A robot carries 50 kg racks on a fork, and this piece joins the fork to the robot's tool face. That face has a centring recess of 63 mm, 6 mm deep, and six M8 threads on a 100 mm circle. Midway between two of them, on the same circle, sits a dowel with a 5 mm shank for your side. The fork begins 100 mm in front of the face, with an 8 mm plate of mild steel that has a 50 mm window centred on the face's axis. A long key reaches the screws through 14 mm holes in that plate, straight in line with them. An air fitting stands on the axis, and its hose leaves through the window. The rack hangs 406 mm from the face, with 490 N, and the fork adds 12 kg. One per robot, 400 robots a year.

The key's way keeps any round neck beyond the flange inside a radius of 43 mm, and the hose wants the middle open. That leaves a thick tube: 70 mm outside, 50 mm inside to match the window. It is turned from S235 bar, which welds to the fork's plate without preheating.

At the flange's root the rack bends it with 490 × 0.394 = 193 N m, and the fork adds about 30. With a section modulus of 24,900 mm³ that is 9 MPa, so the tube is not what limits the fork.

The flange is 125 mm across and 12 mm thick, with six 9 mm holes and a 5 mm hole for the dowel. A spigot of 62.96 mm, 5 mm long, centres it and stays 1 mm off the recess's floor, so the flange seats flat.

The part in CadQuery (millimetres):

```python
"""Tool neck."""

import math
import cadquery as cq

CLEAR = {3: 3.4, 4: 4.5, 5: 5.5, 6: 6.6, 8: 9, 10: 11, 12: 13.5, 16: 17.5, 20: 22}


def polar(radius, angle, about=(0, 0)):
    return about[0] + radius * math.cos(math.radians(angle)), about[1] + radius * math.sin(math.radians(angle))


TOOL_PIN_SHANK = 5
FLANGE_D = 125
BOLTS_D, BOLTS_COUNT, BOLTS_SCREW, BOLTS_FIRST = 100, 6, 8, 15  # ISO 9409-1-100-6-M8
NECK = 100
NECK_R = 35
NECK_FLANGE = 12
BORE_R = 25
SPIGOT_R, SPIGOT_HEIGHT = 31.48, 5
EASE = 0.5

result = (
    cq.Workplane("XY")
    .circle(FLANGE_D / 2)
    .extrude(NECK_FLANGE)
    .edges("%CIRCLE")
    .chamfer(EASE)
    # neck and spigot
    .union(cq.Workplane("XY").circle(NECK_R).extrude(NECK))
    .union(cq.Workplane("XY").circle(SPIGOT_R).extrude(-SPIGOT_HEIGHT))
    .cut(cq.Workplane("XY", origin=(0, 0, -SPIGOT_HEIGHT)).circle(BORE_R).extrude(NECK + SPIGOT_HEIGHT))
    .faces("<Z or >Z")
    .edges()
    .chamfer(EASE)
    # bolt holes and dowel hole
    .copyWorkplane(cq.Workplane("XY", origin=(0, 0, NECK_FLANGE)))
    .polarArray(BOLTS_D / 2, BOLTS_FIRST, 360, BOLTS_COUNT)
    .hole(CLEAR[BOLTS_SCREW], NECK_FLANGE)
    .pushPoints([polar(BOLTS_D / 2, BOLTS_FIRST + 90)])
    .hole(TOOL_PIN_SHANK, NECK_FLANGE)
)
```
